- Closes the optical port of a handheld light source against dust and splashes; taken off by hand many times a day.
- Datum, mm: port axis, and the plane where the closed cap's rear face lies (z 0, forwards).
- Port: male thread M8 x 0.75 up to z 3.8, then a plain snout 4.3 across up to z 8.8, which must not be touched.
- A soft seal round the port stands 0.2 proud of z 0 before the cap closes on it.
- Room: a torch hood begins 6.85 from the axis on one side. Guards stand 11.6 away on two sides and end at z 13.5; stay behind them.
- The toolroom has no unscrewing moulds.
- 30,000 a year; 0 to 40 °C, 1 m drops.

ABS, injection moulded as a plain blank. Since the mould cannot unscrew, the M8 x 0.75 thread is cut afterwards in a 7.25 mm bore, 6 mm deep, with a 0.3 mm lead at the mouth. It meets 3.8 mm of the port's thread, about five turns.

The bore runs on to 9.2 mm, so it clears the snout by 0.4 mm and leaves a 1.3 mm end wall. The cap is 10.5 mm long, 3 mm behind the guards' tips.

For grip I go as wide as the hood allows: 13.3 mm, which leaves 0.2 mm. Twelve flutes, 1.5 mm wide, run along the rear 7.3 mm in the direction of pull, so they need no slides. The front steps down to about 12.2 mm.

The part in FreeCAD (millimetres):

```python
"""Dust cap."""

import math

import FreeCAD as App
import Part
from FreeCAD import Vector

THREAD_D = 8
THREAD_PITCH = 0.75
CAP_L = 10.5
CAP_D = 13.3
CAP_TOP_D = 12.4
CAP_GRIP = 7.3
FLUTES = 12
FLUTE_W = 1.5
CAP_BORE, CAP_THREAD_L, CAP_LEAD = 9.2, 6, 0.3


def post(d, height, draft):
    """A drafted round boss or core pin along z, d across at its start."""
    end_radius = d / 2 + height * math.tan(math.radians(draft))
    return Part.makeCone(d / 2, end_radius, height)


def chamfer_top(shape, size):
    """Chamfer the edge round the top face."""
    z = shape.BoundBox.ZMax
    edges = [e for e in shape.Edges if abs(e.CenterOfMass.z - z) < 0.01]
    return shape.makeChamfer(size, edges)


core = THREAD_D - THREAD_PITCH  # the thread is tapped, not moulded

# turned so that the seam of the cone falls in a flute
grip = chamfer_top(post(CAP_D, CAP_GRIP, -0.6), 0.3).rotated(
    Vector(0, 0, 0), Vector(0, 0, 1), 180 / FLUTES
)

flute_depth = CAP_D - CAP_TOP_D
flute_x = CAP_D / 2 - flute_depth
half_start = FLUTE_W / 2
half_end = half_start + CAP_GRIP * math.tan(math.radians(1.5))
profile = Part.makePolygon([
    Vector(flute_x, -half_start, 0),
    Vector(flute_x, half_start, 0),
    Vector(flute_x, half_end, CAP_GRIP),
    Vector(flute_x, -half_end, CAP_GRIP),
    Vector(flute_x, -half_start, 0),
])
flute = Part.Face(profile).extrude(Vector(2 * flute_depth, 0, 0))
flutes = [
    flute.rotated(Vector(0, 0, 0), Vector(0, 0, 1), (180 + 360 * i) / FLUTES)
    for i in range(FLUTES)
]
top = chamfer_top(post(CAP_TOP_D, CAP_L, -0.6), 0.8)

thread = Part.makeCylinder(THREAD_D / 2, CAP_THREAD_L)
bore = Part.makeCylinder(core / 2, CAP_BORE)
lead = post(THREAD_D + 2 * CAP_LEAD, 1, -45)

result = grip.cut(flutes).fuse(top).removeSplitter()
result = result.cut(thread).cut(bore).cut(lead).removeSplitter()
Part.show(result)
```
